A disposable plate holds 96 small samples in a thermal cycler; 1,000,000 are needed a year, cheaply.

- Wells: 8 × 12 at 9 mm pitch, centred on a 127.76 × 85.48 mm outline; 0.2 mL each to the brim. Overall height 17 mm at most, mass 15 g at most.
- Block: pockets on the same grid, 17° included, 5.6 mm mouth, 10 mm deep. Heat must reach the sample quickly.
- Rack: straight 6.2 mm holes on the grid, with the plate resting on its top face.
- Closures: flat film sealing each well separately, or caps with 5.6 mm plugs reaching 2.5 mm in.
- Loads: 300 N from a heated lid; 6,000 × g in the rack; lifting out by hand at both ends.
- Users divide it with ordinary tools into sections of two columns, sometimes one.
- A1 is recognisable by touch.
- It sees −80 to 121 °C, ethanol and bleach.

Thin wells in one cheap piece, at a million a year, point to injection moulding. Medical polypropylene takes the autoclave and the chemicals, and flexes enough to free the wells column by column.

Each well is a 17° cone with a 0.25 mm wall for fast heating. Its 1.6 mm tip radius leaves 0.5 mm below it in the pocket, so the cone seats first. Above, a shoulder of 6.0 to 6.11 mm enters the rack's hole, and its 5.5 mm bore grips a 5.6 mm plug. The radius under the deck (`ROOT_R`) is only 0.04 mm and ends at 6.19 mm, inside the hole, so the plate rests on the rack's top face. A 0.3 mm radius would spread to 6.7 mm, catch on the edge of the 6.2 mm hole and hold the deck 0.13 mm up. Rims 0.5 mm high give the film a 0.53 mm land round every mouth.

The deck is 1 mm thick; 1.5 mm would exceed the mass limit. Grooves 0.25 mm deep guide the scissors and leave a 0.75 mm web for lifting. Five run edge to edge between sections; six stop short, keeping the margins whole there. One corner is cut off at A1. The bores have 0.6° of draft, the rims and deck edge 2°.

The part in FreeCAD (millimetres):

```python
"""PCR plate."""

from math import cos, pi, radians, sin, sqrt, tan

import FreeCAD as App
import Part
from FreeCAD import Vector

COLUMNS, ROWS, PITCH = 12, 8, 9
HEIGHT = 15.5  # well tips to sealing lands
DRAFT = 2  # on the deck's edge and the rims
LENGTH, WIDTH, DECK = 127.76, 85.48, 1
CORNER_R = 3
A1_CUT = 6
END_NOTCH_W, END_NOTCH_DEPTH, END_NOTCH_Y = 4, 1.5, 32.5
SIDE_NOTCH_W, SIDE_NOTCH_DEPTH, SIDE_NOTCH_X = 4.5, 1, 40
NOTCH_R = 0.5
SCORE_R, SCORE_DEPTH = 0.45, 0.25  # 0.8 wide, to guide scissors
SHORT_SCORE = 74
CONE_ANGLE = 17
TIP_R = 1.6
SHOULDER_D, SHOULDER_DRAFT = 6, 1  # as a 0.2 mL tube, so that the deck comes down on a rack
ROOT_R = 0.04  # ends inside the rack's 6.2 hole, so that the deck rests on its top face
WALL = 0.25  # round the sample
FLOOR = 0.45  # thickened tip
MOUTH_D = 5.5  # seat for the plugs of 0.2 mL cap strips and mats
SEAT_DRAFT = 0.6
LEAD_IN, LEAD_IN_DEPTH = 0.1, 0.5
RIM_D, RIM_H = 7, 0.5
RIM_BREAK = 0.1
DECK_TOP = HEIGHT - RIM_H
DECK_UNDER = DECK_TOP - DECK
SEAT_TOP = HEIGHT - LEAD_IN_DEPTH
SLOPE = tan(radians(CONE_ANGLE / 2))
RIM_TOP_R = RIM_D / 2 - RIM_H * tan(radians(DRAFT))
LAND_IN_R = MOUTH_D / 2 + LEAD_IN
A1_X, A1_Y = -(COLUMNS - 1) * PITCH / 2, (ROWS - 1) * PITCH / 2
SCORE_X = [A1_X + (k + 0.5) * PITCH for k in range(COLUMNS - 1)]
SHORT_SCORE_X, FULL_SCORE_X = SCORE_X[::2], SCORE_X[1::2]


def corner_arc(before, corner, after, r):
    """Start, middle and end of the arc that rounds a corner."""
    u = (before - corner).normalize()
    v = (after - corner).normalize()
    half = u.getAngle(v) / 2
    middle = corner + (u + v).normalize() * (r / sin(half) - r)
    return corner + u * (r / tan(half)), middle, corner + v * (r / tan(half))


def rounded(points, r):
    """Closed wire round the points, with every corner rounded."""
    n = len(points)
    arcs = [corner_arc(points[i - 1], points[i], points[(i + 1) % n], r) for i in range(n)]
    edges = []
    for i, arc in enumerate(arcs):
        edges.append(Part.Arc(*arc).toShape())
        edges.append(Part.makeLine(arc[2], arcs[(i + 1) % n][0]))
    return Part.Wire(edges)


def drafted(x, y, length, width, r, grow, cut=0):
    """Rounded rectangle through the deck, its sides moved out by grow at the top.

    cut takes off the corner at -x, +y.
    """
    wires = []
    for z, g in ((DECK_UNDER, 0), (DECK_TOP, grow)):
        a, b = length / 2 + g, width / 2 + g
        points = [Vector(x - a, y - b, z), Vector(x + a, y - b, z), Vector(x + a, y + b, z)]
        if cut:
            c = cut + (2 - sqrt(2)) * g
            points += [Vector(x - a + c, y + b, z), Vector(x - a, y + b - c, z)]
        else:
            points.append(Vector(x - a, y + b, z))
        wires.append(rounded(points, r + g))
    return Part.makeLoft(wires, True, True)


def well():
    """One well with its rim and a collar of deck, tip on the origin."""
    half = radians(CONE_ANGLE / 2)
    seat_slope = tan(radians(SEAT_DRAFT))
    outer_apex = TIP_R - TIP_R / sin(half)
    inner_apex = outer_apex + WALL / sin(half)
    floor_r = (FLOOR - inner_apex) * sin(half) / (1 - sin(half))
    seat_z = (MOUTH_D / 2 - SEAT_TOP * seat_slope + inner_apex * SLOPE) / (SLOPE - seat_slope)

    tip = Vector(0, 0, 0)
    tip_end = Vector(TIP_R * cos(half), 0, TIP_R * (1 - sin(half)))
    shoulder = Vector(SHOULDER_D / 2, 0, outer_apex + SHOULDER_D / 2 / SLOPE)
    root = Vector(SHOULDER_D / 2 + (DECK_UNDER - shoulder.z) * tan(radians(SHOULDER_DRAFT)), 0, DECK_UNDER)
    collar = Vector(RIM_D / 2, 0, DECK_UNDER)
    rim_foot = Vector(RIM_D / 2, 0, DECK_TOP)  # meets the deck without a radius
    rim_edge = Vector(RIM_TOP_R, 0, HEIGHT)
    seat_end = Vector((seat_z - inner_apex) * SLOPE, 0, seat_z)
    floor_end = Vector(floor_r * cos(half), 0, FLOOR + floor_r * (1 - sin(half)))
    floor = Vector(0, 0, FLOOR)

    middle = (pi / 2 + half) / 2  # of the round tip and floor, below the horizontal
    tip_middle = Vector(TIP_R * cos(middle), 0, TIP_R * (1 - sin(middle)))
    floor_middle = Vector(floor_r * cos(middle), 0, FLOOR + floor_r * (1 - sin(middle)))
    root_arc = corner_arc(shoulder, root, collar, ROOT_R)
    break_foot = rim_edge + (rim_foot - rim_edge).normalize() * RIM_BREAK
    break_top = rim_edge - Vector(RIM_BREAK, 0, 0)

    # Outside: round tip, cone, shoulder, collar and rim
    edges = [Part.Arc(tip, tip_middle, tip_end).toShape()]
    edges += Part.makePolygon([tip_end, shoulder, root_arc[0]]).Edges
    edges.append(Part.Arc(*root_arc).toShape())
    edges += Part.makePolygon([root_arc[2], collar, rim_foot, break_foot, break_top]).Edges
    # Inside: land for film, lead-in, plug seat, cone and round floor
    edges += Part.makePolygon([
        break_top,
        Vector(LAND_IN_R, 0, HEIGHT),
        Vector(MOUTH_D / 2, 0, SEAT_TOP),
        seat_end,
        floor_end,
    ]).Edges
    edges.append(Part.Arc(floor_end, floor_middle, floor).toShape())
    edges.append(Part.makeLine(floor, tip))
    return Part.Face(Part.Wire(edges)).revolve(Vector(0, 0, 0), Vector(0, 0, 1), 360)


tube = well()

# Deck, with the corner at A1 cut off and two notches in each edge
taper = DECK * tan(radians(DRAFT))
plate = drafted(0, 0, LENGTH, WIDTH, CORNER_R, -taper, A1_CUT)
notches = []
for i in (-1, 1):
    for j in (-1, 1):
        notches.append(drafted(i * LENGTH / 2, j * END_NOTCH_Y, 2 * END_NOTCH_DEPTH, END_NOTCH_W, NOTCH_R, taper))
        notches.append(drafted(i * SIDE_NOTCH_X, j * WIDTH / 2, SIDE_NOTCH_W, 2 * SIDE_NOTCH_DEPTH, NOTCH_R, taper))
plate = plate.cut(notches)

# Scores: the full ones part sections of 16 wells, the short ones strips of 8
scores = []
for places, length in ((FULL_SCORE_X, WIDTH), (SHORT_SCORE_X, SHORT_SCORE)):
    for x in places:
        start = Vector(x, -length / 2, DECK_TOP - SCORE_DEPTH + SCORE_R)
        scores.append(Part.makeCylinder(SCORE_R, length, start, Vector(0, 1, 0)))
plate = plate.cut(scores)

# Wells, each in its opening in the deck
centres = [Vector(A1_X + i * PITCH, A1_Y - j * PITCH, 0) for i in range(COLUMNS) for j in range(ROWS)]
openings = [Part.makeCylinder((MOUTH_D + RIM_D) / 4, 2 * HEIGHT, c - Vector(0, 0, HEIGHT)) for c in centres]
plate = plate.cut(openings)
plate = plate.fuse([tube.translated(c) for c in centres]).removeSplitter()

result = plate
Part.show(result)
```
